- A jib crane leans on its column through two of these, which roll on a fixed steel ring as the arm is swung by hand at about 2 rpm.
- Datum: the ring's underside and the column axis.
- Ring: 270 mm outside diameter, 50 mm high, edges chamfered 1 mm.
- Pin: vertical, 30 mm, 180 mm from the column axis and adjustable by 2 mm. It carries two sealed 6206 bearings (30 x 62 x 16 mm), whose outer end faces lie at heights of 14 and 76 mm.
- A foot plate lies above, its underside at 85 mm.
- Load: 8.5 kN on each in the overload test, always from the ring's side.
- Dusty workshop; the ring runs bare and oiled.
- Need: 300 a year.

The pin stands 180 mm out and the ring's radius is 135 mm, so the tread is 90 mm in diameter. A height of 70 mm holds both bearings and stays clear of the foot plate.

About 38 mm of the tread meets the ring. 8.5 kN on that line gives a contact pressure near 490 MPa, which calls for a strong steel: 42CrMo4, turned from bar and blackened.

The load turns relative to the outer rings, so they would creep in a loose seat. Both seats are therefore an N7 press fit on 62 mm. Each is 20 mm deep, which sets the bearing 4 mm below the end face. Between them the bore narrows to 54 mm, and its shoulders locate the outer rings. The wall over the bearings is 14 mm.

The ring sits low on the tread, so the lower bearing takes about 7 kN, within its static rating of about 11 kN.

The model, in build123d:

```python
"""Roller, about its pin's axis; z = 0 is its lower end face, 10 mm above the ring's underside."""

from build123d import *

B6206 = (30, 62, 16)
N7 = 0.025
ROLLER_D = 90
ROLLER_H = 70
ROLLER_LIP = 4
ROLLER_WAIST = 54


def turned(start, outside, bore=(), edge=0.5):
    """A stepped round piece from z = start: (diameter, end) for each step outside and in the bore, with chamfered edges."""
    def side(steps):
        starts = [start, *(z for _, z in steps[:-1])]
        return [p for (d, z), low in zip(steps, starts) for p in ((d / 2, low), (d / 2, z))]
    points = side(outside) + side(bore or [(0, outside[-1][1])])[::-1]
    outline = []
    for before, here, after in zip(points[-1:] + points, points, points[1:] + points[:1]):
        a, b = Vector(before) - Vector(here), Vector(after) - Vector(here)
        if here[0] and edge and b.cross(a).Z > 0 and min(a.length, b.length) > 2 * edge:
            outline += [tuple(Vector(here) + v.normalized() * edge)[:2] for v in (a, b)]
        else:
            outline.append(here)
    with BuildPart() as piece:
        with BuildSketch(Plane.XZ):
            Polygon(*outline, align=None)
        revolve(axis=Axis.Z)
    return piece.part


seat = ROLLER_LIP + B6206[2]

result = turned(0, [(ROLLER_D, ROLLER_H)], [(B6206[1] - N7, seat), (ROLLER_WAIST, ROLLER_H - seat), (B6206[1] - N7, ROLLER_H)], 1)
```
